- Lets a toy's solar panel turn through a full circle and then stops it, so that its wires are spared.
- Datum: floor of a round socket, 12.5 mm in diameter there.
- Keyway in the socket's wall: 95° long, out to a radius of 7.4 mm.
- Panel rod in the socket: a 7.5 mm post with a collar 6.9 mm above the floor. From the collar hangs a dog, 30° wide, out to a radius of 6 mm and down to 2.3 mm above the floor, with a 40° ridge at its lower end.
- A squeezed rubber ring, up to 7.5 mm across, lies on the floor round the axis.
- Travel wanted: at least 360° between firm stops.
- Torque at the stops: 0.34 N·m.
- A child drops it in unaided.
- 60,000 a year.

A dog that met a fixed stop could never make a full turn, because both take up some of the circle. This ring moves the stop. Its key is 30° wide, so the dog travels 300° from one side of it to the other, and the key itself can move 65° in the keyway. That gives 365°.

The key reaches out to a radius of 7.2 mm, into the keyway, and stands 6.6 mm high, which leaves 0.3 mm under the collar. At 0.34 N·m the dog bears on it at about 16 MPa and the keyway's end at about 11 MPa.

The web is 2 mm high with a 7.9 mm bore, so it clears the post, the rubber ring and the dog. With its key out past the bore, the ring only goes in where the keyway is. The key's top is a 40° gable, so the dog slides to one side during assembly. I mould it in acetal, which slides freely on the socket and the rod.

CAD program (build123d, mm):

```python
"""Stop ring. A ring with a key on +X, which stands up for the rod's dog and out into the socket's keyway."""

import math
from build123d import *

RIB_DRAFT = 0.6  # degrees, on the key above the web
FAR = 120  # beyond every piece
POST_D = 7.5
COLLAR_D = 12.3
DOG_ARC = 30
RIDGE_ANGLE = 40
STOP_BORE_R, STOP_R, STOP_WEB, STOP_H, KEY_R = POST_D / 2 + 0.2, COLLAR_D / 2 - 0.05, 2, 6.6, 7.2


def turned(points, axis=Axis.Z, plane=Plane.XZ, rounds=()):
    """A profile turned about an axis; rounds are (corner, radius)."""
    with BuildPart() as solid:
        with BuildSketch(plane) as profile:
            Polygon(*points, align=None)
            for corner, radius in rounds:
                fillet(profile.vertices().sort_by_distance(corner)[0], radius)
        revolve(axis=axis)
    return solid.part


def sector(inner, outer, arc, z0, z1, taper=0):
    """A stretch of a ring about Z, with its middle on +X; taper narrows it toward z1."""
    with BuildPart() as solid:
        with BuildSketch(Plane.XY.offset(z0)):
            Circle(outer)
            Circle(inner, mode=Mode.SUBTRACT)
            Polygon((0, 0), *[tuple(Vector(FAR, 0).rotate(Axis.Z, k * arc / 2))[:2] for k in (-1, 0, 1)], align=None, mode=Mode.INTERSECT)
        extrude(amount=z1 - z0, taper=taper)
    return solid.part


def along(points, x0, x1):
    """A cross section (y, z), drawn out from x0 to x1."""
    with BuildPart() as solid:
        with BuildSketch(Plane.YZ.offset(x0)):
            Polygon(*points, align=None)
        extrude(amount=x1 - x0, dir=(1, 0, 0))
    return solid.part


def ridge(apex, foot):
    """A gable along +X, with its ridge at apex."""
    eaves = apex + math.copysign(3 * math.tan(math.radians(RIDGE_ANGLE)), foot - apex)
    return along([(0, apex), (3, eaves), (3, foot), (-3, foot), (-3, eaves)], 0, FAR)


with BuildPart() as ring:
    add(turned([(STOP_BORE_R + 0.3, 0), (STOP_R - 0.3, 0), (STOP_R, 0.3), (STOP_R, STOP_WEB), (STOP_BORE_R, STOP_WEB), (STOP_BORE_R, 0.3)]))
    add([sector(STOP_R - 1, KEY_R, DOG_ARC, 0, STOP_WEB), sector(STOP_BORE_R, KEY_R, DOG_ARC, STOP_WEB, STOP_H, RIB_DRAFT) & ridge(STOP_H, 0)])

result = ring.part
```
